- Carries a 31 g camera on a quadcopter's deck and lets it tilt by hand from upright to 25 degrees back.
- Datum: on the deck under the tilt axis; x across, y aft, in mm. The axis is 10 up.
- The camera has one lug, x 0 to 6, radius 5.5, with an M3 hole. Its back lies 6.6 ahead of the axis and its underside 6 above the deck.
- Four soft grommets, 6 across, for a 4 mm hole in a 1.6 floor, lift the mount 1.2 off the deck at (±15.8, -7.8) and (±13.5, 10). Their screws go in from above.
- Clear two screw heads, 3.5 across and 1.2 high, at (±6.5, -2), and a cable bush, 9 across and 0.8 high, at (0, 9), whose lead runs upward.
- Rotors shake the deck at 480 Hz.
- 100 a year, no moulds.

With a single lug I clamp flat against one pillar, 7 mm thick, so the screw has no gap to close. The M3 lock nut lies in a hexagon pocket 3 mm deep, and one key sets the hinge's friction. A trough of 6 mm radius gives the lug 0.5 mm of air.

Both ends of travel are built in. The camera's underside rests on the base, 6 mm up, when it is upright. At 25 degrees its back meets a sloping horn that rises to 24.6 mm.

Each grommet sits in a 9 mm ear shaped as a cup, with a 4 mm hole in a 1.6 mm floor and a 7 mm well open to the hex key. The grommets alone carry the mount, so pockets below keep it 0.8 mm off the screw heads and clear of the bush. A notch at the rear passes the lead. Printing in PA12 makes ears, horn and pockets in one piece without a mould.

The part in CadQuery (millimetres):

```python
"""Action camera mount. Origin on the deck, under the hinge; it floats on four dampers. The screw clamps the lid's lug flat against the pillar, so no gap has to close."""

import math
import cadquery as cq

FOOT_T = 2  # landing pads
LOWER_T, POST_L, TOP_T = 2.5, 20, 3
Z_FLOOR = FOOT_T + LOWER_T
Z_UNDER = Z_FLOOR + POST_L
Z_DECK = Z_UNDER + TOP_T
M3_CLEAR = 3.4
LEAD_Y = -22
LEAD_HOLE = 6.5
BUSH_D = 9
NOSE_POST = (6.5, -33)
SIDES = (-1, 1)
ACTION_H = 45.5
ACTION_BACK, ACTION_Z = -37.6, Z_DECK + 6 + ACTION_H / 2
NUT_PLAY = 0.1  # across the flats of the printed pockets that keep nuts from turning
HINGE_BACK, HINGE_H, LEAN = 6.6, 10, 25
HINGE_Y = ACTION_BACK + HINGE_BACK
KNUCKLE_R = 5.5
PILLAR_T = 7
NUT_SUNK = 3
HORN = (5, 13)
MOUNT_FRONT, MOUNT_REAR, MOUNT_T = -10.5, 12, ACTION_Z - ACTION_H / 2 - Z_DECK
MOUNT_SCREWS = [(sx * x, y) for x, y in ((15.8, -7.8), (13.5, 10)) for sx in SIDES]
EAR_D, EAR_WELL, EAR_T, ARM_W = 9, 7, 1.6, 6  # each ear is a cup, with a damper in its floor
BUFFER_T = 1.2
BUFFER_WAIST = 4
TROUGH_PLAY, HEAD_POCKET = 0.5, (5, 2)
NUTS = {2: (4, 1.6, 2.2), 3: (5.5, 2.4, 4)}  # across flats, hexagon's height, height with the nylon ring


def polar(radius, angle, about=(0, 0)):
    return (about[0] + radius * math.cos(math.radians(angle)), about[1] + radius * math.sin(math.radians(angle)))


axis = (0, HINGE_H)
rest = polar(HINGE_BACK, 180 - LEAN, axis)  # the lid meets the horn at full lean
low, tip = (polar(reach, 90 - LEAN, rest) for reach in HORN)

plate_t = MOUNT_T - BUFFER_T  # the camera stands on its front when level
mount = (
    cq.Workplane("XY", origin=(0, MOUNT_FRONT, BUFFER_T))
    .box(2 * PILLAR_T, MOUNT_REAR - MOUNT_FRONT, plate_t, centered=(True, False, False))
    .edges("|Z")
    .fillet(1)
)
base = cq.Workplane("XY", origin=(0, 0, BUFFER_T))
mount = mount.union(base.pushPoints(MOUNT_SCREWS).circle(EAR_D / 2).extrude(plate_t))
for x, y in MOUNT_SCREWS:
    arm = base.center(x / 2, y - math.copysign(1, y)).rect(abs(x), ARM_W).extrude(plate_t)
    mount = mount.union(arm)

# trough for the lug
mount = mount.cut(cq.Workplane("YZ").center(*axis).circle(KNUCKLE_R + TROUGH_PLAY).extrude(PILLAR_T))

pillar = (
    cq.Workplane("YZ")
    .polyline([(-KNUCKLE_R, MOUNT_T), (MOUNT_REAR - 1, MOUNT_T), polar(3, -LEAN, tip), tip, low, (-KNUCKLE_R, HINGE_H + 1.5)])
    .close()
    .moveTo(*axis)
    .circle(M3_CLEAR / 2)
    .extrude(-PILLAR_T)
)
mount = mount.union(pillar)

lead = (
    cq.Workplane("XY", origin=(0, MOUNT_REAR, 0))
    .box(LEAD_HOLE, 2 * (MOUNT_REAR - KNUCKLE_R - 1), tip[1], centered=(True, True, False))
    .edges("|Z")
    .fillet(2)
)
nut = (
    cq.Workplane("YZ")
    .workplane(offset=-PILLAR_T)
    .center(*axis)
    .polygon(6, (NUTS[3][0] + NUT_PLAY) / math.cos(math.radians(30)))
    .extrude(NUT_SUNK)
)
heads = (
    cq.Workplane("XY")
    .pushPoints([(sx * NOSE_POST[0], NOSE_POST[1] - HINGE_Y) for sx in SIDES])
    .circle(HEAD_POCKET[0] / 2)
    .extrude(HEAD_POCKET[1])
)
bush = cq.Workplane("XY").center(0, LEAD_Y - HINGE_Y).circle(BUSH_D / 2 + TROUGH_PLAY).extrude(HEAD_POCKET[1])
mount = mount.cut(lead).cut(nut).cut(heads).cut(bush)

mount = (
    mount.copyWorkplane(cq.Workplane("XY", origin=(0, 0, MOUNT_T)))
    .pushPoints(MOUNT_SCREWS)
    .cboreHole(BUFFER_WAIST, EAR_WELL, MOUNT_T - BUFFER_T - EAR_T)
)

result = mount
```
